Design the support that holds a computer and a router one above the other in the electronics bay of an unsprung sidewalk robot. Take the middle of its footprint on the bay's floor as datum, x along the robot. The floor has M4 threads at x ±26, y ±72 mm, reached from above. The computer (0.52 kg, 115 mm wide, 48 high) is held with its base 28 mm up; it has M3 threads in both sides at x ±32, 34 mm up, and side vents 39 to 65 mm up. The router (0.17 kg, 22 mm high) has M3 threads in its base at x -27 and 25, y ±40. The ceiling is 139 mm up. Ten a year.

One strip of sheet can serve both units if it is bent to a hat: the router on top, the computer between the legs. I cut it from 2 mm 5052 by laser, make four bends and powder coat it. The legs stand 115 mm apart inside, so the computer's sides bear on them and its screws brace the legs against sway.

The top is 88 mm up. That leaves 10 mm of air over the computer, and the router ends at 110 of the 139 mm available. A 52 x 56 mm window in each leg lets the computer breathe. It leaves a 12 mm strip on either side, with the computer's M3 holes in the middle of each. The feet turn outward by 22 mm, so all four floor screws are driven from above with both units in place.

CAD program (OpenSCAD, mm):

```openscad
// Bridge. Carries the router on top, and the computer between its legs.

$fn = 96;
eps = 0.01;

CLEAR_3 = 3.4;
CLEAR_4 = 4.5;
SHEET = 2;
COMPUTER_X = -212;
COMPUTER = [112, 115, 48];
COMPUTER_RISE = 28;
COMPUTER_SCREWS = [[-25, 6], [39, 6]];  // x and z in each of its sides
BRIDGE_X = -205;
BRIDGE_L = 76;
BRIDGE_W = COMPUTER[1] + 2 * SHEET;
BRIDGE_H = 88;
BRIDGE_FOOT = 22;
BRIDGE_SCREWS = [for (x = [-26, 26], y = [-72, 72]) [x, y]];
ROUTER_DX = -13;
ROUTER_SCREWS = [for (x = [-14, 38], y = [-40, 40]) [x, y]];

function shifted(points, by) = [for (p = points) p + by];

// The area below the middle line of the sheet, with its bends rounded.
module below_middle() {
    leg = (BRIDGE_W - SHEET) / 2;
    reach = BRIDGE_W / 2 + 2 * BRIDGE_FOOT;
    depth = 20;
    bend = 1.5 * SHEET;

    offset(r = -bend) offset(delta = bend)
        offset(r = bend) offset(delta = -bend)
            union() {
                translate([-reach, -depth])
                    square([2 * reach, depth + SHEET / 2]);
                translate([-leg, -depth])
                    square([2 * leg, depth + BRIDGE_H - SHEET / 2]);
            }
}

// The section of the folded sheet, from foot to foot.
module folded() {
    width = BRIDGE_W + 2 * BRIDGE_FOOT;

    intersection() {
        difference() {
            offset(delta = SHEET / 2) below_middle();
            offset(delta = -SHEET / 2) below_middle();
        }
        translate([-width / 2, -1])
            square([width, BRIDGE_H + 2]);
    }
}

module holes(d, start, end, at = [[0, 0]]) {
    for (p = at)
        translate([p[0], p[1], start - eps])
            cylinder(d = d, h = end - start + 2 * eps);
}

module bridge() {
    difference() {
        rotate([90, 0, 90])
            linear_extrude(BRIDGE_L, center = true)
                folded();

        holes(CLEAR_4, 0, SHEET, BRIDGE_SCREWS);
        holes(CLEAR_3, BRIDGE_H - SHEET, BRIDGE_H, shifted(ROUTER_SCREWS, [ROUTER_DX, 0]));
        rotate([90, 0, 0])
            holes(CLEAR_3, -BRIDGE_W, BRIDGE_W, shifted(COMPUTER_SCREWS, [COMPUTER_X - BRIDGE_X, COMPUTER_RISE]));

        // the computer breathes through these
        translate([0, 0, BRIDGE_H / 2])
            rotate([90, 0, 0])
                linear_extrude(2 * BRIDGE_W, center = true)
                    offset(r = 6) offset(delta = -6)
                        square([BRIDGE_L - 24, BRIDGE_H - 32], center = true);
    }
}

bridge();
```
